This is the release button on the front of a drive carrier: a finger pushes it in, and it moves a latch sideways. Datum: centre of its front face, y inward.

It shows in an opening of 12.6 × 10.6 mm in a 1.5 mm wall and must not fall out forwards. Behind the wall is a pocket 13.3 wide and 11.9 high, closed by a steel sheet at y 22. It is fitted from that side before the sheet. The stroke is 2.4 mm and should end on the sheet.

The latch is a 2 mm thick slide at mid-height with a 40° ramp, which expects contact on the button's centreline at y 11.3. The return spring is 3.2 outside, 2.6 inside and 8 long as fitted; it stands on the sheet 4.1 above centre. Finger force is up to 8 N. UL 94 V-0, silver-grey, 200,000 a year; assemblers should not have to check which way up it goes.

The button has to slide without sticking and keep its colour under fingers, so it is PA6 V0, moulded in silver-grey and not painted.

The cap is 12.2 × 10.2 mm, 0.2 clear all round. Behind it two guide plates, 12.9 wide and 11.5 over both, are larger than the opening and hold the button in. They run back to y 19.6, which leaves exactly the 2.4 mm stroke to the sheet, and their 18 mm of length keeps the cap from tilting much.

A 0.9 mm rib on the centreline ends at y 11.3 with a rounded nose that runs on the latch's ramp. Above and below the latch the rib carries on as two tongues, 4 mm long, that fit inside the spring. Only one is used, but with both the button works either way up. Everything is cored from behind, with no undercut.

The model, in CadQuery:

```python
"""Button. x to the right, y inward, z up; the centre of its front face lies at x -21.3, not at the origin."""

import cadquery as cq

DRAFT = 0.5
PLAY = 0.1
EDGE = 0.4
HEIGHT = 15
BACK_Y = 22
FACE_T = 1.5
BUTTON_X = -21.3
BUTTON_W = 12.2
BUTTON_H = 10.2
BUTTON_R = 0.7
STROKE = 2.4
GUIDES = (12.9, 11.5)
GUIDE_GAP = 8.5
RIB_T = 0.9
RIB_R = 0.3
LATCH_T = 2
RAMP_Y = 11.3
SPRING_D = 3.2
SPRING_L = 8
SPRING_Z = 4.1
POST_D = 2.3
POST_L = 4


def across(y):
    """The plane at depth y, centred on the button, with x and z as its axes; it faces the back."""
    return cq.Workplane(cq.Plane(origin=(BUTTON_X, y, 0), xDir=(1, 0, 0), normal=(0, 1, 0)))


def rounded(width, high, corner):
    """A rectangle with rounded corners."""
    return cq.Sketch().rect(width, high).vertices().fillet(corner)


def core(width, high, floor, mouth):
    """A drafted pocket along y; its sizes hold at the floor."""
    return across(floor).rect(width, high).extrude(mouth - floor, taper=-DRAFT)


seat, bay, low, high = BACK_Y - SPRING_L, SPRING_D / 2 + 2 * PLAY, SPRING_Z - POST_D / 2, SPRING_Z + POST_D / 2

button = (
    across(0)
    .placeSketch(rounded(BUTTON_W, BUTTON_H, BUTTON_R))
    .extrude(FACE_T)
    .faces("<Y")
    .edges()
    .fillet(EDGE)
)

# Two guide plates stop behind the wall and at the steel sheet; each has a bay for the spring, so that the button fits either way up
guides = (
    across(FACE_T)
    .placeSketch(rounded(*GUIDES, EDGE))
    .extrude(BACK_Y - STROKE - FACE_T, taper=DRAFT)
    .cut(core(2 * BUTTON_W, GUIDE_GAP, FACE_T, BACK_Y))
    .cut(core(2 * bay, HEIGHT, seat, BACK_Y))
)

# The rib's rounded middle drives the latch, and its tongues carry the spring
half = [
    (RAMP_Y, LATCH_T),
    (seat, SPRING_Z - bay),
    (seat, low),
    (seat + POST_L, low + 2 * PLAY),
    (seat + POST_L, high - 2 * PLAY),
    (seat, high),
    (FACE_T, BUTTON_H / 2),
]
rib = (
    cq.Workplane("YZ", origin=(BUTTON_X, 0, 0))
    .polyline(half + [(y, -z) for y, z in reversed(half)])
    .close()
    .extrude(RIB_T, both=True)
    .intersect(across(FACE_T).rect(RIB_T, HEIGHT).extrude(BACK_Y - FACE_T, taper=DRAFT))
    .edges("|Z")
    .edges(
        cq.selectors.BoxSelector(
            (BUTTON_X - RIB_T, RAMP_Y - PLAY, -LATCH_T),
            (BUTTON_X + RIB_T, RAMP_Y + PLAY, LATCH_T),
        )
    )
    .fillet(RIB_R)
)

result = button.union(guides).union(rib)
```
